Two padded shoulder rests stop the user sliding up the carriage of a Pilates machine. We need the main piece of their covering, 600 a year.

The padded block under it is 86 mm wide, 70 mm deep and 174 mm high. Its top edges, front and back, are rounded to 30 mm and the edges along its sides to 10 mm; the bottom edges are square. The shoulder presses on the front with up to 450 N. A steel bracket is screwed against the back, through the covering. The underside stands on the deck and is hidden; there is a wooden core there to fix to, 64 mm wide and 45 mm deep, centred across the block and flush with its back and underside.

Two separate side panels close the block and will be cut to suit your piece. Bare skin, sweat and daily wiping. It should look tight, without creases.

Skin and wipes rule out an open fabric. I use 1 mm PU leather on a knitted back, which wipes clean and stretches enough to lie tight over the rounded edges.

The piece is one band that runs up the front, over the top and down the back. It curves mostly in one direction over the large top radii, so it lies there without darts.

The seams to the side panels are 42 mm either side of the middle. The finished rest is 88 mm wide, so they sit almost at its sides, out on the rounded edge. The flat front that the shoulder presses has no seam.

Below, the band turns under at the front and back and leaves a gap between so the bulk doesn't build up. At the back 18 mm is enough to glue and staple to the core. At the front it isn't: the core begins 26 mm behind the finished front, so a flap of 18 mm would end 8 mm short of it. The front flap is therefore 44 mm long, which lays 18 mm of it on the core and still leaves 10 mm open in front of the back flap. The back stays whole; the bracket's screws pierce it and clamp it.

It is cut flat, sewn to its panels and pulled over the block from above, so the two flaps hang free. An 18 mm turn-under all round would join them along the sides and make the band a closed loop, and its 52 x 36 mm opening wouldn't pass over the 64 x 45 mm core.

The side panels turn under between the flaps instead. To leave them room, the front flap narrows after its first 18 mm to a tongue 52 mm wide. I ask the panels' designer for a flap on each, 18 mm deep from the finished side and 36 mm long, its front inner corner rounded to 6 mm to clear the radius at the tongue's root. It lies beside the tongue, not on it, and is glued to the foam and to the 6 mm of core that it reaches.

CAD program (OpenSCAD, mm):

```openscad
// Shoulder cover.

$fn = 96;

COVER_T = 1;
WRAP = 18;
FRONT_WRAP = 44; // lays 18 mm on the core, which begins 26 mm behind the front
WRAP_R = 6;
REST_SEAM_X = 42;
REST_W = 88;
REST_D = 72;
REST_H = 176;
REST_TOP_R = 31;
REST_EDGE_R = 11;

eps = 0.01;

// y = 0 is the face that the shoulder meets.
module rest_block(inset) {
    edge_x = REST_W / 2 - REST_EDGE_R;
    r = REST_EDGE_R - inset;

    hull() {
        // rounded top corners
        for (y = [REST_TOP_R, REST_D - REST_TOP_R])
            translate([0, y, REST_H - REST_TOP_R])
                rotate([0, 90, 0])
                    rotate_extrude()
                        for (x = [-edge_x, edge_x])
                            translate([REST_TOP_R - REST_EDGE_R, x])
                                circle(r = r);

        // upright edges, down to the flat bottom
        for (x = [-edge_x, edge_x], y = [REST_EDGE_R, REST_D - REST_EDGE_R])
            translate([x, y, inset])
                cylinder(r = r, h = COVER_T);
    }
}

module front_flap() {
    // rounds the tongue's tips and its roots
    offset(r = WRAP_R) offset(r = -2 * WRAP_R) offset(delta = WRAP_R) {
        translate([-REST_W, 0])
            square([2 * REST_W, WRAP]);
        // tongue
        translate([-(REST_W - 2 * WRAP) / 2, 0])
            square([REST_W - 2 * WRAP, FRONT_WRAP]);
    }
}

module opening() {
    translate([0, 0, -eps])
        linear_extrude(COVER_T + 2 * eps)
            difference() {
                translate([-REST_W, WRAP / 2])
                    square([2 * REST_W, REST_D - 1.5 * WRAP]); // out past both sides
                front_flap();
            }
}

// Its flaps hang free; the front one's tongue lies between the side panels' flaps.
module rest_cover() {
    difference() {
        rest_block(0);
        rest_block(COVER_T);
        opening();
    }
}

intersection() {
    rest_cover();
    cube([2 * REST_SEAM_X, 3 * REST_D, 3 * REST_H], center = true);
}
```
